In a robot arm's joint, this ring closes the back of the motor and holds the rotor's rear bearing. Each robot has three, so 120 a year. Datum: motor axis, z 0 on the motor case's rear face, z pointing back, mm.
- Motor case: bore 69.05, outside 82, three M3 threads on a 75.5 circle.
- Bearing 25 × 37 × 7, from z −3 to z 4, on a 25 shaft that passes through. It must run true to the case's bore, and its balls must take no end load from the screws.
- A brake, outside 82, sits behind with its face at z 6. Its three M3 screws pass through this part into the case and carry 2 N·m of brake torque.
- The stator's windings end at z −5.

The rotor runs true only if the bearing's seat and the pilot in the motor case share one axis. Both are turned in one chucking, from 6061-T6 bar.

The pilot is 69 mm across and 3 mm long, and fits the 69.05 mm bore. It stops 2 mm short of the windings. The flange behind is 82 mm across and 6 mm thick, which brings the brake to its place.

The bearing's seat is 37.02 mm, a gap for bonding, since a pressed thin ring could lose its play. The seat is 7.4 mm deep for a 7 mm bearing. The spare 0.4 mm lies behind the ring, so tightening the screws cannot push on the balls. A lip with a 34 mm bore closes the back and clears the shaft.

Three 3.4 mm holes pass the brake's screws. At their radius 2 N·m is only 53 N in all, so three M3 are ample.

The model, in build123d:

```python
"""End shield 25. z points back, as in the brief, but the motor case's rear face, the brief's z 0, is at z 20 here."""

import math
from dataclasses import dataclass
from functools import cache
from typing import NamedTuple
from build123d import *

SNUG = 0.02


@dataclass(frozen=True)
class JointSize:
    """One size of joint. z runs along its axis to the cap, x to the side socket; d are diameters."""

    name: str
    drum_d: float
    stub_d: float
    side_x: float
    out_z: float
    front_z: float
    rim_z: float
    cap_z: float
    cap_r: float
    room_d: float
    socket_d: float
    spigot_l: float
    collar_d: float
    hollow_d: float
    flange_t: float
    lead_in: float
    gear_d: float
    gear_z: tuple  # output face, back of the bearing, back of the flexspline
    gear_pcd: float
    gear_screws: int
    spline_d: tuple  # pitch, outside of the output ring, its bore
    wave_z: tuple  # front, back, end of the hub
    output_pcd: float
    output_screws: int
    screw: float
    ledge_z: tuple
    ledge_d: float
    case_d: float
    case_z: float
    stator_d: tuple
    stator_z: tuple
    bearing: tuple
    rear_bearing_z: float
    shaft_d: tuple  # bore, ends, rotor seat, collar
    brake_z: tuple
    stack_screw: float
    spacers: tuple
    cap_floor: float
    tube_d: tuple
    tube_bearing: tuple
    slip_ring: tuple  # outside, thickness, rotor, screw circle
    lane_x: float
    board_d: tuple
    wire_d: tuple  # supply, motor phase

    @property
    def stack_pcd(self):
        return (self.case_d + self.stator_d[0]) / 2

    @property
    def encoder_z(self):
        return self.brake_z[1] + 4

    @property
    def read_head_z(self):
        """The top of the read head's bearing boss."""
        return self.encoder_z + self.tube_bearing[2] + 2

    @property
    def floor_z(self):
        """The floor of the output flange's hollow."""
        return self.gear_z[0] - self.flange_t

    @property
    def slip_z(self):
        """The slip ring's outer face, where the next link's leads plug in."""
        return self.floor_z - self.slip_ring[1]

    @property
    def nose_z(self):
        """The rotor shaft's front end, past its seal."""
        return self.wave_z[0] - SEAL_W - 1

    @property
    def liner_d(self):
        return self.tube_d[1] - 1

    @property
    def board_z(self):
        return self.brake_z[1] + LUG_T + self.spacers[0]

    @property
    def plug_r(self):
        return self.board_d[0] / 2 - 3.5

    @property
    def side(self):
        """The side socket's mouth, z pointing out of it."""
        return Location(Plane((self.side_x, 0, 0), x_dir=(0, 0, 1), z_dir=(1, 0, 0)))


LUG_T = 1.5
SEAL_W = 2.5
END_ROOM = 0.4  # behind the rotor's rear bearing, so that the end shield's screws don't load the balls
LARGE = JointSize("25", drum_d=120, stub_d=100, side_x=73, out_z=-65, front_z=-62, rim_z=44, cap_z=72, cap_r=16,
                  room_d=108, socket_d=86, spigot_l=14, collar_d=100, hollow_d=72, flange_t=8, lead_in=0.5,
                  gear_d=110, gear_z=(-55, -27, -24), gear_pcd=101, gear_screws=12, spline_d=(64, 86, 44), wave_z=(-44, -35, -28),
                  output_pcd=63, output_screws=16, screw=4, ledge_z=(-18, -6), ledge_d=88, case_d=82, case_z=20, stator_d=(69, 42), stator_z=(-12, 12),
                  bearing=(25, 37, 7), rear_bearing_z=17, shaft_d=(20, 24, 28, 32), brake_z=(26, 41), stack_screw=3, spacers=(10, 8),
                  cap_floor=5, tube_d=(18, 15), tube_bearing=(17, 23, 4), slip_ring=(70, 16, 48, 56), lane_x=3.2, board_d=(100, 22), wire_d=(3, 2.2))
CLEAR = {2.5: 2.9, 3: 3.4, 4: 4.5, 5: 5.5, 6: 6.6, 8: 9}
DOWN = (0, 0, -1)


class Drilled(NamedTuple):
    """A hole: mouth, direction, drill and its depth; thread and its depth; countersink; reamed size; flat floor."""

    at: tuple
    along: tuple
    d: float
    depth: float
    tap: float = 0
    tap_depth: float = 0
    sink: float = 0
    ream: float = 0
    flat: bool = False


def polar(radius, angle, z=0):
    return (radius * math.cos(math.radians(angle)), radius * math.sin(math.radians(angle)), z)


def circle(pcd, count, z=0, start=0):
    return [polar(pcd / 2, start + 360 * k / count, z) for k in range(count)]


def plain(d, spots, along, depth, sink=0):
    return [Drilled(at, along, d, depth, sink=sink) for at in spots]


def drill(holes):
    """Cuts the holes from the part being built, with their drill points."""
    cutters = []
    for h in holes:
        r = (h.ream or h.d) / 2
        side = [(h.tap / 2, 0), (h.tap / 2, h.tap_depth), (r, h.tap_depth)] if h.tap else [(r, 0)]
        if h.sink:
            side = [(h.sink / 2 + 1, -1), (r, h.sink / 2 - r)]
        outline = [(0, side[0][1]), *side, (r, h.depth), (0, h.depth + (0 if h.flat else 0.6 * r))]
        half = Face(Wire.make_polygon([(x, 0, z) for x, z in outline]))
        cutters.append(Solid.revolve(half, 360, Axis.Z).moved(Location(Plane(h.at, z_dir=h.along))))
    add(cutters, mode=Mode.SUBTRACT)


def half_section(corners):
    """Corners (diameter, z) or (diameter, z, chamfer) as a polygon of (radius, z)."""
    spots = [Vector(c[0] / 2, c[1]) for c in corners]
    outline = []
    for k, (corner, here) in enumerate(zip(corners, spots)):
        beside = (spots[k - 1], spots[(k + 1) % len(spots)])
        outline += [here + (other - here).normalized() * corner[2] for other in beside] if len(corner) > 2 else [here]
    return [(v.X, v.Y) for v in outline]


def turned(corners, mode=Mode.ADD):
    """Revolves a half section about z into the part being built."""
    with BuildSketch(Plane.XZ) as half:
        Polygon(*half_section(corners), align=None)
    revolve(half.sketch.faces(), Axis.Z, mode=mode)


def stack_spots(j, z, start=60):
    """Spacers stand at 60 degrees, the brake's screws between them."""
    return circle(j.stack_pcd, 3, z, start)


def end_shield_section(j):
    _, seat_d, width = j.bearing
    c, front, back, pilot = j.lead_in, j.rear_bearing_z, j.brake_z[0], j.stator_d[0]
    return [(seat_d + SNUG, front, c), (pilot, front, c), (pilot, j.case_z), (j.case_d, j.case_z, c), (j.case_d, back, c),
            (seat_d - 3, back), (seat_d - 3, front + width + END_ROOM), (seat_d + SNUG, front + width + END_ROOM)]


def end_shield_holes(j):
    return plain(CLEAR[j.stack_screw], stack_spots(j, j.brake_z[0], 0), DOWN, j.brake_z[0] - j.case_z + 0.2)


@cache
def make_end_shield(j):
    with BuildPart() as shield:
        turned(end_shield_section(j))
        drill(end_shield_holes(j))
    return shield.part


result = make_end_shield(LARGE)
```
